- Holds a camera beside the tool of a robot arm, looking along the tool's axis. Datum: that axis and the tool flange's face.
- It is clamped between the flange and a sensor mount by four M6 screws on a 50 mm circle, one of them toward the camera. A 6 mm dowel passes on the same circle, at 135°.
- The mount's 31.45 mm pilot stands 7 up and must enter the flange by at least 3.
- The camera weighs 0.2 kg and is 48 square. It sits on the flange's side of the bracket, with a 43 mm neck pointing down and four M3 threads on a 39 mm square.
- The flange's face is a boss 63 across and 8 high. Above it the flange is 82 across, with a push button that needs 15 mm of finger room before the camera.
- Camera axis within 90 of the tool's.
- The camera is calibrated after fitting. 1,000 a year.

Start with the camera's place: 41 for the flange, 15 for a finger and 24 for half the camera make 80. I put its axis at 82, which leaves 17 mm of finger room.

A flat plate reaches it, so 6061 is laser cut, tumbled and anodised, with no bends. Up to 4 mm would still let the pilot enter the flange; 3 is enough. The camera's 2 N, 50 mm out from the clamped disc, bends a 48 × 3 section by about 0.01 mm.

The clamped end is a 63 mm disc with a 31.8 hole for the pilot and 6.6 holes for screws and dowel. The neck passes a 43.4 hole, with four of 3.4 round it.

The M6 play lets the camera swing about 1 mm to either side, so it can shift by up to 2 mm when refitted, which the calibration takes out. The sides beside the neck are only 2.3 wide, but the camera's body is screwed across them.

CAD program (CadQuery, mm):

```python
"""Camera bracket. z = 0 is its underside, on the sensor mount; the flange's face lies on its top, at z = 3. x points to the camera."""

import math
import cadquery as cq

CLEARANCE = {2.5: 2.9, 3: 3.4, 4: 4.5, 5: 5.5, 6: 6.6, 8: 9}
BOSS_R = 31.5
ISO_R = 25
ISO_RECESS = 31.5
DOWEL_ANGLE = 135
CAMERA_AT = 82
CAMERA_W = 48
CAMERA_EDGE = 6
CAMERA_SCREWS = 39
NECK_D = 43
CARRIER_T = 3


def polar(r, angle):
    return r * math.cos(math.radians(angle)), r * math.sin(math.radians(angle))


def circle_of(r, count, start=0):
    return [polar(r, start + 360 * k / count) for k in range(count)]


CAMERA_HOLES = [(CAMERA_AT + x * CAMERA_SCREWS / 2, y * CAMERA_SCREWS / 2) for x in (-1, 1) for y in (-1, 1)]

arm = (
    cq.Workplane("XY")
    .box(CAMERA_AT + CAMERA_W / 2, CAMERA_W, CARRIER_T, centered=(False, True, False))
    .edges("|Z")
    .fillet(CAMERA_EDGE - 2)
)

result = (
    cq.Workplane("XY")
    .circle(BOSS_R)
    .extrude(CARRIER_T)
    .union(arm)
    .faces(">Z")
    .workplane(origin=(0, 0, 0))
    .hole(ISO_RECESS + 0.3)
    .pushPoints(circle_of(ISO_R, 4) + [polar(ISO_R, DOWEL_ANGLE)])
    .hole(CLEARANCE[6])
    .pushPoints([(CAMERA_AT, 0)])
    .hole(NECK_D + 0.4)
    .pushPoints(CAMERA_HOLES)
    .hole(CLEARANCE[3])
)
```
